- Middle part of a wall-mounted motor drive's housing: joins base to covers, carries the control board over the power board.
- Datum: centre of the base seam, x/y across and up, z forward. Seams about 123×184 with 10.5 corner rebates; front seam z 50.5. Base and covers reach in with lips 2 high and 1.2 thick, 1.3 inside the outer face.
- Base: spring eyes 5.4 wide at ±37/87.5, held at z 2.5; screws at ±52/−68.
- Control board: underside z 35; screws ±42/−51, ±42/56; terminals along y −42.
- Power board parts: free space to z 24.
- Upper cover: spring eyes at ±28/87.9, z 48; screws at ±53/−31.
- Terminal cover: side hooks 9 wide at y −30.5 and −67.5, z 43.5.
- Cable plate, 36.8 long with side tongues out to x ±46.4: slides from the front into an 88 wide gap in the bottom wall, from z 11.5; takes 60 N down. Earth cables: 21×9 at x 35.6.
- 40 °C dusty air for both boards; IP20; 30,000 a year.

The base, the control board, two covers and a cable plate join here, and each joint needs catches, windows, bosses or grooves. Injection moulding in flame-retardant PC-ABS makes them all in one shot. At 30,000 a year it pays for the three slides that form the vents and hook windows.

A 2 mm deck carries the control board on four bosses. A rib backs the board under its terminals, where screwdrivers push. Each side has 12 slots, 22 × 3, in six rows. The deck falls between the fourth and fifth rows, so both boards get air, and the 3 mm width keeps the 12.5 mm IP20 probe out.

The cable plate runs in grooves. Their outer lips are 1.15 thick and loaded over a length of 36.8, 1.8 from the root. If one lip takes all 60 N, the stress is 60 × 1.8 / (36.8 × 1.15² / 6) = 13 MPa, which PC-ABS bears.

CAD program (FreeCAD, mm):

```python
"""Middle shell. Here z counts from the cabinet panel, so the base seam, z 0 in the brief, lies at BASE_Z = 78."""

import FreeCAD as App
import Part
from FreeCAD import Vector
from math import radians, sqrt, tan

WIDTH, HEIGHT = 123, 184  # at the seam of base and shell; the draft adds to both
REBATE, CORNER_R, REBATE_R = 10.5, 3.5, 4  # corner rebates let a screwdriver reach the base's panel screws
WALL, RIB, DRAFT = 2.5, 1.6, 0.5
SLOPE = tan(radians(DRAFT))
SKIN = 1.15
LIP_H = 2
PLAY = 0.2
LATCH_BARB = 1.1
NOSE = 3
HOOK_GAP = 2
CATCH_W = 5
BASE_Z = 78
SHELL_Z = 128.5
BASE_HOOK_X, BASE_HOOK_W, BASE_CATCH_Z = 37, 9, 80.5
TOP_HOOK_X = 28
TOP_HOOK_W = 11.5
TOP_CATCH_Z = 126
SIDE_HOOK_Y, LATCH_Y, SIDE_HOOK_W, SIDE_CATCH_Z = -30.5, -67.5, 9, 121.5
VENT, VENT_PITCH, VENT_COUNT = (22, 3), (27, 5.6), (2, 6)  # mirrored on the left side
VENT_SEAT, VENT_AT, VENT_X = (55, 37), (34.5, 101), 61.1
DECK_Z, DECK_T, DECK_Y = 105.6, 2, (-57, 64)
ENTRY_W = 88
ENTRY_Z = 89.5
ENTRY_LAP = 3
TONGUE = 1.6
BOSS_D, PILOT_D, CLEAR_D = 6.4, 2.3, 3.2  # for 2.9 tapping screws
COVER_SCREWS = [(-53, -31), (53, -31)]
SHELL_SCREWS, SHELL_LUG, SHELL_LUG_Z = [(-52, -68), (52, -68)], (48, -63), BASE_Z + LIP_H + PLAY  # the lug's inner corner
MODULE_AT = (19, -6)
MODULE_PITCH = 53
FIN_PITCH = MODULE_PITCH / 8  # of the heat sink in the base; it helps to place the earth cables
EARTH_X = MODULE_AT[0] + 2.5 * FIN_PITCH
EARTH_W = 22
CONTROL_Z = 113
CONTROL_SCREWS, CONTROL_RIB_Y = [(x, y) for x in (-42, 42) for y in (-51, 56)], -42


def skin(z):
    """Inset of the drafted outer face of base and shell at depth z."""
    return -abs(z - BASE_Z) * SLOPE


def ring(corners, inset, z):
    """Wire at height z, an inset inside a right-angled profile of counterclockwise rounded corners (x, y, radius)."""
    bends = []
    for i, (x, y, r) in enumerate(corners):
        p = Vector(x, y, z)
        back = (Vector(corners[i - 1][0], corners[i - 1][1], z) - p).normalize()
        following = corners[(i + 1) % len(corners)]
        ahead = (Vector(following[0], following[1], z) - p).normalize()
        turn = ahead.cross(back).z  # 1 at an outer corner, -1 at an inner one
        p = p + (back + ahead) * (turn * inset)
        r = r - turn * inset
        bends.append((p + back * r, p + (back + ahead) * (r * (1 - 1 / sqrt(2))), p + ahead * r))
    edges = []
    for i, (start, middle, end) in enumerate(bends):
        edges.append(Part.makeLine(bends[i - 1][2], start))
        edges.append(Part.Arc(start, middle, end).toShape())
    return Part.Wire(edges)


def pad(profiles, z0, z1, draft=DRAFT):
    """Solids over rounded profiles from z0 to z1, narrowing by the draft."""
    inset = abs(z1 - z0) * tan(radians(draft))
    return [Part.makeLoft([ring(p, 0, z0), ring(p, inset, z1)], True, True) for p in profiles]


def rects(size, places, r):
    """Profiles of like rounded rectangles."""
    w, h = size[0] / 2, size[1] / 2
    return [[(x - w, y - h, r), (x + w, y - h, r), (x + w, y + h, r), (x - w, y + h, r)] for x, y in places]


def blocks(size, places, z0, z1, draft=DRAFT):
    """Like sharp-cornered solids from z0 to z1, narrowing by the draft."""
    h = abs(z1 - z0)
    inset = h * tan(radians(draft))
    x, y = size[0] / 2, size[1] / 2
    u, v = x - inset, y - inset
    wedge = Part.makeWedge(-x, 0, -y, -v, -u, x, h, y, v, u)  # narrows along its y axis
    turn = App.Rotation(Vector(1, 0, 0), 90 if z1 > z0 else -90)
    return [wedge.transformed(App.Placement(Vector(px, py, z0), turn).toMatrix()) for px, py in places]


def band(width, y0, y1, z0, z1):
    return blocks((width, y1 - y0), [(0, (y0 + y1) / 2)], z0, z1)


def discs(d, places, z0, z1, draft=DRAFT):
    """Like round solids from z0 to z1, narrowing by the draft."""
    h, axis = abs(z1 - z0), Vector(0, 0, z1 - z0)
    if not draft:
        return [Part.makeCylinder(d / 2, h, Vector(x, y, z0), axis) for x, y in places]
    end = d / 2 - h * tan(radians(draft))
    return [Part.makeCone(d / 2, end, h, Vector(x, y, z0), axis) for x, y in places]


def outline(inset):
    """Section of the housing: a rectangle with a rebate at each corner."""
    x, y = WIDTH / 2 - inset, HEIGHT / 2 - inset
    u, v = x - REBATE, y - REBATE
    c, r = CORNER_R - inset, REBATE_R + inset
    return [
        (x, -v, c), (x, v, c), (u, v, r), (u, y, c),
        (-u, y, c), (-u, v, r), (-x, v, c), (-x, -v, c),
        (-u, -v, r), (-u, -y, c), (u, -y, c), (u, -v, r),
    ]


def catch():
    """A ramp that reaches from the wall into the eye of a hook, whose outer face is x = 0. It starts at the seam, z = 0."""
    points = [(HOOK_GAP + 1, 0), (HOOK_GAP + 1, WALL), (-LATCH_BARB, WALL), (-LATCH_BARB, WALL - 0.5), (0.2, 0)]
    wire = Part.makePolygon([Vector(x, -CATCH_W / 2, z) for x, z in points + points[:1]])
    return Part.Face(wire).extrude(Vector(0, CATCH_W, 0))


def at_hooks(x, width, y0, y1, z0, z1):
    """Two patches of the top wall, one at each hook."""
    return blocks((width, y1 - y0), [(i * x, (y0 + y1) / 2) for i in (-1, 1)], z0, z1)


def end_windows(x, width, z):
    """Windows through the top wall for two hooks whose noses lie at depth z."""
    return [Part.makeBox(width, 5, NOSE, Vector(i * x - width / 2, HEIGHT / 2 - 3, z - NOSE / 2)) for i in (-1, 1)]


def lower_corners():
    """Profiles of what lies beyond the inner corners of the shell's two screw lugs."""
    return rects((20, 20), [(i * (SHELL_LUG[0] + 10), SHELL_LUG[1] - 10) for i in (-1, 1)], 1)


def shell_side_cuts(side):
    """Vent slots in their shallow seat, and the two windows for the terminal cover, on the right side (1) or the left side (-1)."""
    outside, inside = side * (WIDTH / 2 + 2), side * (WIDTH / 2 - 3)
    vents = [
        (VENT_AT[0] + (i - (VENT_COUNT[0] - 1) / 2) * VENT_PITCH[0], VENT_AT[1] + (j - (VENT_COUNT[1] - 1) / 2) * VENT_PITCH[1])
        for i in range(VENT_COUNT[0])
        for j in range(VENT_COUNT[1])
    ]
    windows = [(y, SIDE_CATCH_Z - NOSE / 2) for y in (SIDE_HOOK_Y, LATCH_Y)]
    cuts = pad(rects(VENT_SEAT, [VENT_AT], 2), outside, side * VENT_X)
    cuts += pad(rects(VENT, vents, 1.2), outside, inside)
    cuts += blocks((SIDE_HOOK_W, NOSE), windows, outside, inside, 0)
    # Drawn with y, z, x as x, y, z
    return [s.rotated(Vector(0, 0, 0), Vector(1, 1, 1), 120) for s in cuts]


def catch_grooves():
    """Two shallow grooves in the top wall, along which the mould reaches the backs of the front catches."""
    return at_hooks(TOP_HOOK_X, CATCH_W + 1.4, HEIGHT / 2 - 10, HEIGHT / 2 - RIB, BASE_Z, TOP_CATCH_Z)


front, deck_top = skin(SHELL_Z), DECK_Z + DECK_T
inner_w, inner_h = (s - 2 * (front + SKIN) for s in (WIDTH, HEIGHT))
part = pad([outline(front)], SHELL_Z, BASE_Z)[0]

# Rooms before and behind the deck, and the ways past its ends
deck = band(WIDTH, DECK_Y[0] + front, DECK_Y[1] - front, BASE_Z, deck_top)[0]
deck = deck.cut(band(WIDTH - 2 * WALL, DECK_Y[0] - 5, DECK_Y[1] + 5, BASE_Z, DECK_Z))
rooms = pad([outline(front + WALL)], SHELL_Z, BASE_Z)[0].cut(deck)
part = part.cut(rooms)

# Laps for the lips and hooks of base and covers
part = part.cut(pad([outline(SKIN)], BASE_Z, SHELL_LUG_Z))
part = part.cut(pad([outline(front + SKIN)], SHELL_Z, SHELL_Z - LIP_H - PLAY))
part = part.cut(pad([outline(front + SKIN - 0.5)], SHELL_Z, SHELL_Z - 1, 30))
part = part.cut(blocks((inner_w, SIDE_HOOK_W + 1), [(0, SIDE_HOOK_Y), (0, LATCH_Y)], SHELL_Z, SIDE_CATCH_Z - NOSE - 1))
part = part.removeSplitter()

# Catches for the top hooks, two screw lugs, and an arch for the earth lugs
for x, width, seam, edge in (
    (BASE_HOOK_X, BASE_HOOK_W, BASE_Z, BASE_CATCH_Z),
    (TOP_HOOK_X, TOP_HOOK_W, SHELL_Z, TOP_CATCH_Z),
):
    inside = HEIGHT / 2 - skin(seam) - WALL
    part = part.fuse(at_hooks(x, width + 4, inside + 0.05, inside + 2, seam, edge)).removeSplitter()
    turn = App.Rotation(Vector(0, 0, 1), 90) * App.Rotation(Vector(1, 0, 0), 180 if edge < seam else 0)
    places = [App.Placement(Vector(i * x, inside - HOOK_GAP, seam), turn) for i in (-1, 1)]
    part = part.fuse([catch().transformed(p.toMatrix()) for p in places]).removeSplitter()
part = part.cut(catch_grooves())
rim = pad([outline(SKIN / 2)], SHELL_LUG_Z, SHELL_LUG_Z + WALL, 0)[0]
lugs = [rim.common(s) for s in pad(lower_corners(), SHELL_LUG_Z, SHELL_LUG_Z + WALL, 0)]
part = part.fuse(lugs).removeSplitter()
part = part.cut(discs(CLEAR_D, SHELL_SCREWS, SHELL_LUG_Z, SHELL_LUG_Z + WALL, 0))
part = part.cut(blocks((EARTH_W - 1, 6), [(EARTH_X, -HEIGHT / 2)], BASE_Z, ENTRY_Z - WALL))

# Cable entry, with a grooved post at each side
posts = [(i * (ENTRY_W / 2 + 2.5), -inner_h / 2 + 2.6) for i in (-1, 1)]
part = part.fuse(blocks((6, 3.6), posts, ENTRY_Z - 2, SHELL_Z - LIP_H - PLAY)).removeSplitter()
part = part.cut(band(ENTRY_W + 2 * ENTRY_LAP, -inner_h / 2, -inner_h / 2 + TONGUE + 1, SHELL_Z, ENTRY_Z))
part = part.cut(band(ENTRY_W, -HEIGHT, -inner_h / 2 + 5, SHELL_Z, ENTRY_Z))

# Bosses for control board and upper cover, and a rib under the terminals
bosses = discs(BOSS_D, CONTROL_SCREWS, deck_top, CONTROL_Z)
bosses += blocks((60, RIB), [(0, CONTROL_RIB_Y)], deck_top, CONTROL_Z)
bosses += discs(BOSS_D, CONTROL_SCREWS, DECK_Z, CONTROL_Z - 10.5)
bosses += discs(BOSS_D, COVER_SCREWS, deck_top, SHELL_Z)
part = part.fuse(bosses).removeSplitter()
part = part.cut(discs(PILOT_D, CONTROL_SCREWS, CONTROL_Z, CONTROL_Z - 9, 0))
part = part.cut(discs(PILOT_D, COVER_SCREWS, SHELL_Z, SHELL_Z - 9, 0))
part = part.cut(discs(3, COVER_SCREWS, DECK_Z, SHELL_Z - 11))

# Vents and hook windows
for side in (1, -1):
    part = part.cut(shell_side_cuts(side))
part = part.cut(end_windows(BASE_HOOK_X, BASE_HOOK_W, BASE_CATCH_Z + NOSE / 2))
part = part.cut(end_windows(TOP_HOOK_X, TOP_HOOK_W, TOP_CATCH_Z - NOSE / 2))

result = part.removeSplitter()
Part.show(result)
```
